Parcel lockers on an outdoor vehicle need 1,400 small doors a year. Each hinges at its left edge on a 5 mm upright rod that runs through a whole column of doors.

- The posts leave 307 mm between them, and their fronts are flush with the doors' faces.
- Doors follow each other every 114 mm. Between two of them go a 1 mm washer, a 1.5 mm bracket that holds the rod, and 1 mm of play.
- The rod's axis is 11 mm from the left post and 8 mm behind the face.
- A welded aluminium hook on the back, 272 mm from the rod, enters the latch.
- A seal is stuck to the back and meets a frame 21 mm behind the face.
- When shut, the door must take 300 N, pushed or pulled at its middle.
- It has to open beyond 90 degrees. Rain and rough use.

Pulled at its middle, the door is a beam between rod and hook: 300 N x 272 / 4 = 20 N·m. A flat 2 mm sheet would see about 280 MPa and bend for good. With 16 mm flanges folded back on all four sides, the same sheet sees 71 MPa and moves half a millimetre. 5052-H32 folds without cracking, and the hook can be welded to it.

The leaf is 303 x 110.5 mm, which leaves 2 mm to each post and 3.5 mm to the next door. Its flanges end 5 mm before the frame, so only the seal touches.

The hinge needs the bend's roundness. A sharp front corner would swing 12 mm from the rod, and the post is 11 away. With an outer radius of 4 mm the corner passes at 10.4.

The rod's 5.2 mm holes, in the top and bottom flanges, are drilled after bending, so that they line up.

The model, in FreeCAD:

```python
"""Small door. The middle of its face is the origin, and its back looks to +z. Up is -y, so the rod's holes, toward -x, are at the left from the front."""

import math
import FreeCAD as App
import Part
from FreeCAD import Vector

POST_W = 25
COLUMN = 332
ROW = 114
DOOR_GAP = 2
ROW_GAP = 3.5
DOOR_W, DOOR_D, DOOR_T, HINGE = COLUMN - POST_W - 2 * DOOR_GAP, 16, 2, (9, 8)


def across(axis, at, u=0, v=0):
    """The point (u, v) on the plane square to an axis: (y, z) for "x", (x, z) for "y", (x, y) for "z"."""
    return {"x": Vector(at, u, v), "y": Vector(u, at, v), "z": Vector(u, v, at)}[axis]


def outline(axis, at, points):
    """A closed face through corners (u, v) or (u, v, radius)."""
    corners = [across(axis, at, p[0], p[1]) for p in points]
    edges, ends = [], []
    for i, (u, v, *radius) in enumerate(points):
        p = first = last = corners[i]
        if radius:
            r = radius[0]
            a = (corners[i - 1] - p).normalize()
            b = (corners[(i + 1) % len(corners)] - p).normalize()
            half = a.getAngle(b) / 2
            first, last = p + a * (r / math.tan(half)), p + b * (r / math.tan(half))
            middle = p + (a + b).normalize() * (r / math.sin(half) - r)
        if ends:
            edges.append(Part.LineSegment(ends[-1][1], first).toShape())
        if radius:
            edges.append(Part.Arc(first, middle, last).toShape())
        ends.append((first, last))
    edges.append(Part.LineSegment(ends[-1][1], ends[0][0]).toShape())
    return Part.Face(Part.Wire(edges))


def prism(axis, start, end, points):
    """Feature: an outline extruded along an axis."""
    return outline(axis, start, points).extrude(across(axis, end - start))


def bore(axis, start, end, d, centre=(0, 0)):
    """Feature: a hole along an axis."""
    return Part.makeCylinder(d / 2, abs(end - start), across(axis, start, *centre), across(axis, end - start))


def fold(axis, start, end, t, path, radius=None):
    """Feature: bent sheet, drawn along an axis. The path is one face; the metal lies to its left."""
    radius, points = radius or t, [Vector(u, v, 0) for u, v in path]
    ways = [(b - a).normalize() for a, b in zip(points, points[1:])]
    near, far = [], []
    for p, a, b in zip(points, ways[:1] + ways, ways + ways[-1:]):
        q, turn = p + Vector(-a.y - b.y, a.x + b.x, 0) * (t / (1 + a.dot(b))), a.cross(b).z
        radii = ([], []) if abs(turn) < 1e-9 else ([radius + t], [radius]) if turn > 0 else ([radius], [radius + t])
        near.append((p.x, p.y, *radii[0]))
        far.append((q.x, q.y, *radii[1]))
    return prism(axis, start, end, near + far[::-1])


def tray(width, height, depth, t):
    """Feature: a sheet on z = 0 with four flanges folded up, and relieved corners."""
    back = 2 * t + 0.5
    sides = fold("y", back - height / 2, height / 2 - back, t, [(-width / 2, depth), (-width / 2, 0), (width / 2, 0), (width / 2, depth)])
    ends = fold("x", back - width / 2, width / 2 - back, t, [(-height / 2, depth), (-height / 2, 0), (height / 2, 0), (height / 2, depth)])
    return sides.fuse(ends).removeSplitter()


def door_height(rows):
    return rows * ROW - ROW_GAP


def door_holes(rows):
    half = door_height(rows) / 2
    return [bore("y", s * half, s * (half - DOOR_T), 5.2, (HINGE[0] - DOOR_W / 2, HINGE[1])) for s in (-1, 1)]


rows = 1

leaf = tray(DOOR_W, door_height(rows), DOOR_D, DOOR_T)
for hole in door_holes(rows):
    leaf = leaf.cut(hole)

result = leaf
Part.show(result)
```
